The crossbeam of a gantry is an open channel, and its left end needs closing. The same part stops the carriage if it overruns. Datum: the beam's mid-height and the front face of its web; y runs back.
- Beam end: web 12 mm thick and 118 mm high; floor 10 mm and roof 6 mm thick, reaching back to y 146.5. A cable opening cuts the floor's end away from y 49 to 123, 11 mm deep along the beam.
- Front cover: inner face at y -38.5, flat over 98 mm of height outside, then folded back at 45° above and below. It passes over this part's front edge.
- Room along the beam: 5 mm.
- Rubber buffer, 15 mm across and 8 mm high, with an M4 stud 5 mm long, on the inner side at y -21, z 22.
- Overrun: about 7 kg at 600 mm/s is 1.26 J. Stopped over 4 mm of buffer, that peaks near 2 x 1.26/0.004 = 630 N, pushing outward.
- Nothing may stand out on the outside.
- 300 a year.

The buffer sets the thickness. It pushes 27 mm ahead of the two screws in the beam's web, so the plate bends there with 630 x 27 = 17 N m. Leaving out the screw heads, about 100 mm of height resists: 17,000/(100 x 5²/6) ≈ 41 N/mm², low for 6061-T6. A 1.5 mm cover sheet would see more than ten times that. The full 5 mm also gives the buffer's stud its whole thread.

The outline is 184.8 x 118 mm. It follows the beam at top, bottom and rear, and ends 0.2 mm behind the front cover. The two front corners are cut at 45°, 11 mm each way, to fit inside the cover's folds.

Three M4 countersunk screws hold it, flush with the outside: two into the ends of the web and one into the floor, near the rear.

The part is flat, so it is laser cut from plate. The holes are then drilled, countersunk and tapped in a jig, and it is powder coated.

The model, in FreeCAD:

```python
"""Left beam end."""

import FreeCAD as App
import Part
from FreeCAD import Vector

RIGHT = Vector(1, 0, 0)
SIDES = (-1, 1)
SHEET = 1.5
SEAM = 0.2
DECK_Z = 180
BED_T = 12
GUIDE_15 = dict(w=15, h=10, pitch=40, sink=4.5, top=16, gap=4, wide=32, long=58.8, holes=(25, 25), deep=4, nipple=4.5)
COLUMN_Y = 359
COLUMN_L = 125
COLUMN_H = 372
BEAM_WAY_Y = (324, 398)
BEAM_Z, BEAM_H, END_T = DECK_Z + COLUMN_H, 118, 5
BEAM_MID, BEAM_REAR = BEAM_Z + BEAM_H / 2, COLUMN_Y + COLUMN_L / 2
BEAM_Y = 275
BEAM_FLOOR = 10
BEAM_COVER_Y = 235
BEAM_COVER_FACE = 98
CARRIAGE_T = 10
X_BUFFER_OFF = 22
CARRIAGE_Y = BEAM_Y - GUIDE_15["top"]
SCREW_KINDS = {
    "Sunk": ("ISO10642", {3: (6.72, 1.86, 2), 4: (8.96, 2.48, 2.5)}),
}
CLEARANCE = {2.5: 2.9, 3: 3.4, 4: 4.5, 5: 5.5, 6: 6.6, 8: 9}

END_SPOTS = [(BEAM_Y + BED_T / 2, BEAM_MID + s * 52) for s in SIDES] + [(BEAM_WAY_Y[1] + 4, BEAM_Z + BEAM_FLOOR / 2 + 0.5)]


def bore(d, y, z):
    return Part.makeCylinder(d / 2, END_T, Vector(-END_T / 2, y, z), RIGHT)


half, front, rear = BEAM_H / 2, BEAM_COVER_Y + SHEET + SEAM - BEAM_Y, BEAM_REAR - BEAM_Y
corner = half - BEAM_COVER_FACE / 2 + 1
outline = [(front, corner - half), (front + corner, -half), (rear, -half), (rear, half), (front + corner, half), (front, half - corner)]
points = [Vector(-END_T / 2, y, z) for y, z in outline]
end = Part.Face(Part.makePolygon(points + points[:1])).extrude(RIGHT * END_T)

# Through holes, with their countersinks
head = SCREW_KINDS["Sunk"][1][4][0] / 2
holes = []
for y, z in END_SPOTS:
    y, z = y - BEAM_Y, z - BEAM_MID
    holes.append(bore(CLEARANCE[4], y, z))
    holes.append(Part.makeCone(head, 0, head, Vector(-END_T / 2, y, z), RIGHT))
holes.append(bore(4, CARRIAGE_Y - CARRIAGE_T / 2 - BEAM_Y, X_BUFFER_OFF))

for hole in holes:
    end = end.cut(hole)

result = end.removeSplitter()
Part.show(result)
```
